- Fixes a leaning push plate to a carton gripper. Two blocks stand on a bar in front of the plate's foot; two hang under a deck behind the plate. One shape should serve all four.
- The plate leans 8° from upright, and its two faces are parallel. Bar and deck are level, 70 mm apart.
- Datum: the line where the plate's face meets the block's seat. An M6 screw comes through the plate, square to it, 9 mm up its slope. An M5 screw comes through bar or deck 17 mm from the line.
- Load: the plate presses a block with up to 250 N at the M6 screw.
- Low mass, as it rides on a robot's hand.
- 4,000 a year.

One face leans by 8° and the seat is flat. Turned over, the same block fits behind the plate under the deck, so one part does for all four places. It is milled from 6061-T6 flat bar, 12 mm wide, which keeps it light and takes threads well.

The block is 22 mm long and 24 mm high. The plate's push tips it about its rear edge, 5 mm behind the M5 screw: 250 N × 9 mm / 5 mm = 450 N in the screw, which is little for an M5 that enters its 12 mm of thread by 8 mm or more.

The M6 thread goes in square to the leaning face, 10.5 mm deep. Its 5 mm tap hole must be finished flat with an end mill: it then ends about 0.5 mm short of the M5 thread, whereas the 118° point of a common drill would go 1.5 mm deeper and break into it. The upper rear corner has a 5 mm chamfer.

CAD program (CadQuery, mm):

```python
"""Fence block."""

import math
import cadquery as cq

PITCH = {2: 0.4, 3: 0.5, 4: 0.7, 5: 0.8, 6: 1, 10: 1.5}
FENCE_LEAN = 8
FENCE_BLOCK = (22, 12, 24)
BLOCK_HOLE_Z = 9
BLOCK_SCREW_X = 17
BLOCK_THREAD = 10.5
BLOCK_FOOT_THREAD = 12


def tap_drill_depth(d, depth):
    return depth + 2 * PITCH[d]


def tapped(place, d, depth):
    """Blind threads, with the tap drill going on past them."""
    thread = cq.Workplane(place).circle(d / 2).extrude(-depth)
    drill = cq.Workplane(place).circle((d - PITCH[d]) / 2).extrude(-tap_drill_depth(d, depth))
    return thread.union(drill)


LEAN = math.radians(FENCE_LEAN)
BLOCK_HOLE = cq.Plane(
    origin=(BLOCK_HOLE_Z * math.sin(LEAN), 0, BLOCK_HOLE_Z * math.cos(LEAN)),
    xDir=(0, 1, 0),
    normal=(-math.cos(LEAN), 0, math.sin(LEAN)),
)
BLOCK_FOOT = cq.Plane(origin=(BLOCK_SCREW_X, 0, 0), xDir=(1, 0, 0), normal=(0, 0, -1))


def make_fence_block():
    length, width, height = FENCE_BLOCK
    return (
        cq.Workplane("XZ")
        .polyline([
            (0, 0),
            (length, 0),
            (length, height - 5),
            (length - 5, height),
            (height * math.tan(LEAN), height),
        ])
        .close()
        .extrude(width / 2, both=True)
        .cut(tapped(BLOCK_HOLE, 6, BLOCK_THREAD))
        .cut(tapped(BLOCK_FOOT, 5, BLOCK_FOOT_THREAD))
    )


result = make_fence_block()
```
